Under each of a vehicle's six petrol tanks a manifold must lead the fuel to its hoses and hold the level sender. The tank's flat aluminium bottom, 2.3 mm thick, has a 24 mm hole, taken as datum; the sender screws in from below on that axis with an M16 x 1.5 thread, 14 mm long, and sends an 8 mm probe up into the tank, while four hose fittings or plugs with M12 x 1.5 threads, 10 mm long, and 17 mm hexagons stand square to it, two facing forward and two aft. The vehicle's underside is 165 mm below the tank, each engine draws about 35 litres an hour, and the joint must stay tight under vibration; six are needed a year.

A cast manifold makes no sense for six, and loose tees would add joints that can leak. I saw an 82 mm length of 40 mm square 6061 bar, which welds straight to the aluminium tank. Its flat sides give the fittings' seals a face to sit on.

A 16 mm bore leads down to the sender's thread, which takes the lowest 14 mm. Fuel comes down round the 8 mm probe through 151 mm², three times the area of an 8 mm hose. Either side of the bore 12 mm of metal is left, enough for the 10 mm threads. Two cross holes, 30 and 58 mm below the tank, make the four ports. Their 28 mm spacing lets a spanner turn each hexagon, and the lower pair stays 4 mm clear of the sender's thread. All threads are tapped after welding, so heat can't distort them.

The part in CadQuery (millimetres):

```python
"""Tank outlet. A manifold that is welded under the tank. Fuel runs down round the level sender's probe to four ports.
Drawn lying down: x = 0 is the face against the tank, x points down along the hole's axis, and the ports face fore and aft along z."""

import cadquery as cq

OUTLET = (40, 40)
OUTLET_L = 82
TAILS = (30, 58)
TAIL_THREAD = 12
SENDER_THREAD = 16

result = (
    cq.Workplane("XY")
    .box(OUTLET_L, *OUTLET, centered=(False, True, True))
    .faces("<X")
    .workplane(origin=(0, 0, 0))
    .hole(SENDER_THREAD)
    .faces(">Z")
    .workplane(origin=(0, 0, 0))
    .pushPoints([(x, 0) for x in TAILS])
    .hole(TAIL_THREAD)
)
```
